A toy peacock plugs into a rock ledge made of two halves, and this is the front one; measure x to the bird's left, y up and z forward from the point on the ledge's top, in the seam, midway between the legs. At x = 7.5 and −7.5 the legs bring 5.2 mm spigots, 3 mm long, and pins of 3 and 2.6 mm that reach y = −11.8 through three-sided contact springs (y −4.4 to −9.4, up to 2.7 mm from the pin's axis, with a solder tag that reaches 4.7 mm outward), with a lead to each from below; the back half has 1.7 mm holes at (−22, −24) and (27, −7) and a 2 mm screw at (0, −8.5), and the base offers a 54 × 31 mm oval seat at y = −45, centred on x = −7.5, with a 2 mm screw at x = −19, z = 5. Unplugging pulls with up to 20 N, indoors, and 100,000 are needed a year.

The ledge must grip two plugs and still look like rock. I mould it in ABS as a hollow half shell with a 2.2 mm wall, from whose front the rock takes up to 1 mm in its hollows and to which it adds up to 2 mm on its crests. The broken rock lies in the cavity, and the dowels and socket seats lie in the core.

Splitting through the pins' axes means that each pin's guide is a half-round trough, so the contact springs are simply laid in. Ribs above and below each spring form guides of 3.2 and 2.8 mm. The thick pin can't enter the narrow guide, which keys the bird. The springs float between the ribs, so the guides carry the side load, while the springs make contact and grip the pins. The spigots get 5.3 mm seats.

Two 1.6 mm dowels align the halves. The cross screw bites into a boss right between the sockets, where pulling the bird would open the seam. The foot is cut flat for its seat. Its screw hole runs across the mould's pull, so it needs a slide.

CAD program (CadQuery, mm):

```python
"""Pillar front."""

import math
import cadquery as cq

SLIGHT = 0.6  # degrees: on pins, seats and guides
PLAY = 0.2  # running clearance of moulded parts
GLUE = 0.1  # play of a glued peg
LEAD_IN = 0.4  # chamfer at the mouth of a hole
SCREW_PILOT = 1.6
SCREW_BOSS = 4.6
DOWEL_D, DOWEL_L, DOWEL_BOSS = 1.6, 2.5, 3.8
LEG_APART = 15
SOLE_SPIGOT = (5.2, 3)  # enters the ledge and shares a push on the peacock with the pin: diameter, length
PIN_D = {1: 3, -1: 2.6}  # the pins are the legs' cores and conductors; two sizes key the plug
PIN_DOWN = 11.8
SOCKET_BEND = 0.5
SOCKET_L = 5
SOCKET_T = 0.2
SOCKET_GRIP = 0.06
SOCKET_DOWN = 4.4
PILLAR_WALL, PILLAR_FOOT = 2.2, -45
PILLAR = [(-33, -48, 18, -48, 13, 2.6), (-33, -40, 18, -40, 12.5, 2.6), (-32, -33, 17, -33, 12, 2.6), (-31, -27, 10, -28, 11, 2.6), (-29, -20, 7, -24, 10.5, 2.6), (-29, -13, 1, -21, 10.5, 2.7),
          (-31, -7, 2, -19, 13, 3), (-27, -1, 4, -18, 15, 4), (-14, 0, 7, -17, 16, 5), (0, 0, 13, -16, 16, 5), (14, 0, 22, -15.5, 15, 4.5), (28, -1, 32, -13, 11, 3.5), (39, -2, 40, -9, 7, 3), (43, -4, 43, -6.5, 2, 2.5)]
PILLAR_SCREW = (-19, 5)  # x, z
PILLAR_PINS, LEDGE_SCREW = [(-22, -24), (27, -7)], (0, -8.5)  # the screw ties the halves between the sockets; its head is at the back


def ramp(v):
    """0 below 0, 1 above 1, and a smooth step between."""
    v = min(max(v, 0), 1)
    return v * v * (3 - 2 * v)


def distances(steps):
    """The distance from the start to the end of each step, with 0 first."""
    run = [0]
    for step in steps:
        run.append(run[-1] + step)
    return run


def step_at(run, distance):
    """The number of the step in which that distance lies."""
    return min(sum(r <= distance for r in run) - 1, len(run) - 2)


def even(rows, pitch, sizes=5):
    """Rows at even steps on smooth curves through the given ones, which they never overshoot."""
    steps = [math.sqrt(sum((v - u) ** 2 for u, v in zip(a[:sizes], b[:sizes])) / 2) for a, b in zip(rows, rows[1:])]
    rates = [[(v - u) / h for u, v in zip(a, b)] for a, b, h in zip(rows, rows[1:], steps)]
    slopes = [rates[0], *([2 * p * q / (p + q) if p * q > 0 else 0 for p, q in zip(a, b)] for a, b in zip(rates, rates[1:])), rates[-1]]
    run, out = distances(steps), []
    count = max(2 * round(run[-1] / pitch / 2), 10)
    count += 1 if count in (18, 28) else -1  # through these numbers of sections a loft stays cubic, and doesn't ripple
    for i in range(count + 1):
        k = step_at(run, run[-1] * i / count)
        h = steps[k]
        t = (run[-1] * i / count - run[k]) / h
        out.append([(1 + 2 * t) * (1 - t) ** 2 * a + t * (1 - t) ** 2 * h * p + t * t * (3 - 2 * t) * b + t * t * (t - 1) * h * q for a, b, p, q in zip(rows[k], rows[k + 1], slopes[k], slopes[k + 1])])
    return out


def oval(a, b, n, count, turn=math.pi):
    """Points at even steps round an oval of half axes a and b, from +a through the angle turn; n = 2 is an ellipse, more is fuller."""
    fine = [(a * math.cos(t) / r, b * math.sin(t) / r) for k in range(361) for t in [turn * k / 360] for r in [(abs(math.cos(t)) ** n + abs(math.sin(t)) ** n) ** (1 / n)]]
    run, points = distances(map(math.dist, fine, fine[1:])), []
    for i in range(count + 1):
        k = step_at(run, run[-1] * i / count)
        t = (run[-1] * i / count - run[k]) / (run[k + 1] - run[k])
        points.append(tuple(p + (q - p) * t for p, q in zip(fine[k], fine[k + 1])))
    return points


def curve(points):
    """A smooth open curve that follows the points, which are the poles of a cubic spline with even knots."""
    p = [cq.Vector(*point) for point in points]
    through = [
        p[0],
        (p[1] * 3 + p[2] * 7 + p[3] * 2) * (1 / 12),
        *((a + b * 4 + c) * (1 / 6) for a, b, c in zip(p[2:-2], p[3:-2], p[4:-2])),
        (p[-2] * 3 + p[-3] * 7 + p[-4] * 2) * (1 / 12),
        p[-1],
    ]
    tangents = [(p[1] - p[0]) * 3, (p[-1] - p[-2]) * 3]
    return cq.Edge.makeSpline(through, tangents=tangents, parameters=[float(k) for k in range(len(through))], scale=False)


def inset(rows, wall):
    """The rows of the room that lies a wall's thickness inside."""
    out = []
    for k, (ax, ay, bx, by, high, n) in enumerate(rows):
        p, q = rows[max(k - 1, 0)], rows[min(k + 1, len(rows) - 1)]
        across = cq.Vector(bx - ax, by - ay, 0).normalized()
        runs = cq.Vector(q[0] - p[0], q[1] - p[1], 0), cq.Vector(q[2] - p[2], q[3] - p[3], 0)
        a, b = (wall / max(across.cross(run.normalized()).Length, 0.6) for run in runs)
        lower = wall * min(math.hypot(1, (q[4] - p[4]) / ((runs[0] + runs[1]).Length / 2)), 1.6)
        if math.dist((ax, ay), (bx, by)) > a + b + 2 and high > lower + 0.6:
            out.append((ax + across.x * a, ay + across.y * a, bx - across.x * b, by - across.y * b, high - lower, n))
    return out


def swell(rows, wall=0, relief=None, pitch=2.5, points=16, under=1):
    """A smooth solid that rises from z = 0, in arches between the two lines of its rows, and reaches under it.
    With wall: the room inside. relief(x, y) adds to its height. All of it has draft."""
    rows, sections = even(rows, pitch), []
    for ax, ay, bx, by, high, n in even(inset(rows, wall), pitch) if wall else rows:
        half = math.dist((ax, ay), (bx, by)) / 2
        lean = min(0.06, 0.3 * half / high)
        arch = [(u * (1 - lean * abs(w) / half), w) for u, w in oval(half, high, n, points)]
        arch = [(half + lean * under, -under), *arch, (-half - lean * under, -under)]
        spots = [((ax + bx) / 2 + (ax - bx) * u / half / 2, (ay + by) / 2 + (ay - by) * u / half / 2, w) for u, w in arch]
        if relief:
            spots = [(x, y, w + relief(x, y) * ramp(w / 3)) for x, y, w in spots]
        sections.append(cq.Wire.assembleEdges([curve(spots), cq.Edge.makeLine(cq.Vector(*spots[-1]), cq.Vector(*spots[0]))]))
    return cq.Workplane(obj=cq.Solid.makeLoft(sections))


def post(at, d, z0, z1):
    """A round boss or hole, d across at z0, that widens toward z1 by the draft."""
    high = abs(z1 - z0)
    return cq.Solid.makeCone(d / 2, d / 2 + high * math.tan(math.radians(SLIGHT)), high, cq.Vector(*at, z0), cq.Vector(0, 0, z1 - z0))


def rib(x0, x1, y0, y1, z0, z1):
    """A square rib or pocket, of that size at z0, that widens toward z1 by the draft."""
    ends = [(z0, 0), (z1, abs(z1 - z0) * math.tan(math.radians(SLIGHT)))]
    near, far = ([(x0 - e, y0 - e, z), (x1 + e, y0 - e, z), (x1 + e, y1 + e, z), (x0 - e, y1 + e, z)] for z, e in ends)
    sides = [[near[k - 1], near[k], far[k], far[k - 1]] for k in range(4)]
    faces = [cq.Face.makeFromWires(cq.Wire.makePolygon([cq.Vector(*c) for c in corners], close=True)) for corners in (near, far, *sides)]
    return cq.Solid.makeSolid(cq.Shell.makeShell(faces))


def pilot(at, mouth, floor):
    """A drafted hole for a self-tapping screw."""
    return post(at, SCREW_PILOT + 0.04 - 2 * abs(floor - mouth) * math.tan(math.radians(SLIGHT)), floor, mouth)


def peg(at, d, tip, root):
    """A peg with draft and a lead-in, d across near its tip."""
    r = d / 2
    profile = [(0, tip), (r - 0.3, tip), (r, tip + 0.3), (r + (root - tip) * math.tan(math.radians(SLIGHT)), root), (0, root)]
    return cq.Workplane("XZ").polyline(profile).close().revolve(360, (0, 0, 0), (0, 1, 0)).translate((*at, 0))


def quills(across, width):
    """A sawtooth from 0 to 1 that starts anew after each width: the steps of the rock's slabs."""
    return (across / width) % 1


def crags(x, y):
    """Broken rock in layers, from -1 to 1."""
    fold = abs(math.sin(0.16 * x + 0.42 * y + 1.4 * math.sin(0.21 * x - 0.13 * y)))
    chip = abs(math.sin(0.55 * x - 0.5 * y + 1.7 * math.sin(0.37 * y + 0.3 * x)))
    return 1.3 * fold + 0.7 * chip - 1


def strata(x, y):
    """The pillar's rock, which lies in stepped slabs under the ledge."""
    trunk = ramp((-18 - y) / 3)
    return (1.1 - 0.5 * trunk) * crags(0.8 * x, 1.5 * y) + 0.2 + trunk * (1.8 * quills(y - 0.2 * x, 7) - 0.6)


def socket_bore(side):
    return (PIN_D[side] - SOCKET_GRIP) / 2


def socket_seat(side):
    """A seat in the ledge's seam: for the leg's spigot, and two guides for its pin."""
    top, floor, spigot = SOCKET_DOWN + SOCKET_L, SOCKET_DOWN + SOCKET_L - SOLE_SPIGOT[1] - PLAY, (SOLE_SPIGOT[0] + GLUE) / 2
    guide = (PIN_D[side] + PLAY) / 2
    profile = [(0, top + 2), (spigot + 2 + LEAD_IN, top + 2), (spigot, top - LEAD_IN), (spigot, floor), (guide + LEAD_IN, floor), (guide, floor - LEAD_IN), (guide, top - PIN_DOWN), (0, top - PIN_DOWN)]
    return cq.Workplane("XY", origin=(side * LEG_APART / 2, -top, 0)).polyline(profile).close().revolve(360, (0, 0, 0), (0, 1, 0))


def socket_pocket(side):
    """The pocket between the guides, in which the socket floats: a triangle with round corners, one of them outward."""
    foot = cq.Plane((side * LEG_APART / 2, -SOCKET_DOWN - SOCKET_L, 0), (side, 0, 0), (0, 1, 0))
    return cq.Workplane(foot).polygon(3, 4 * (socket_bore(side) - SOCKET_BEND)).offset2D(SOCKET_BEND + SOCKET_T + 0.15).extrude(SOCKET_L)


(x, z), shelf = PILLAR_SCREW, -SOCKET_DOWN - SOCKET_L

# the room inside, less the bosses and ribs that stand in it
room = swell(PILLAR, PILLAR_WALL, under=2)
for walls in (
    [post(at, DOWEL_BOSS, -3, 18) for at in PILLAR_PINS] + [rib(x - 2.1, x + 2.1, PILLAR_FOOT - 5, PILLAR_FOOT + 8, 2.8, 16)],
    [rib(way * LEG_APART / 2 - 4, way * LEG_APART / 2 + 4, 0.2 - SOCKET_DOWN, 3, -3, 18) for way in (1, -1)],
    [rib(*sorted((way * (LEG_APART / 2 - 2.9), way * (LEG_APART / 2 + 3.9))), shelf - 1.4, shelf + 1.6, -3, 18) for way in (1, -1)],
    [rib(-LEG_APART / 2, LEG_APART / 2, shelf - 1.4, shelf, -3, 18), post(LEDGE_SCREW, SCREW_BOSS, -3, 18)],
):
    room = room.cut(cq.Workplane().newObject(walls))

half = (
    swell(PILLAR, relief=strata, pitch=1.2, points=44)
    .cut(cq.Workplane().box(600, 600, 300).translate((0, 0, -150)))
    .cut(cq.Workplane().box(120, 10, 60).translate((0, PILLAR_FOOT - 5, 0)))
    .cut(room)
)
for side in (1, -1):
    half = half.cut(socket_seat(side)).cut(socket_pocket(side))
half = half.cut(cq.Workplane("XZ", origin=(x, PILLAR_FOOT + 7, z)).circle(SCREW_PILOT / 2).extrude(8))
half = half.cut(cq.Workplane(obj=pilot(LEDGE_SCREW, -1, 11)))
for at in PILLAR_PINS:
    half = half.union(peg(at, DOWEL_D - 0.04, -DOWEL_L, 1))

result = half
```
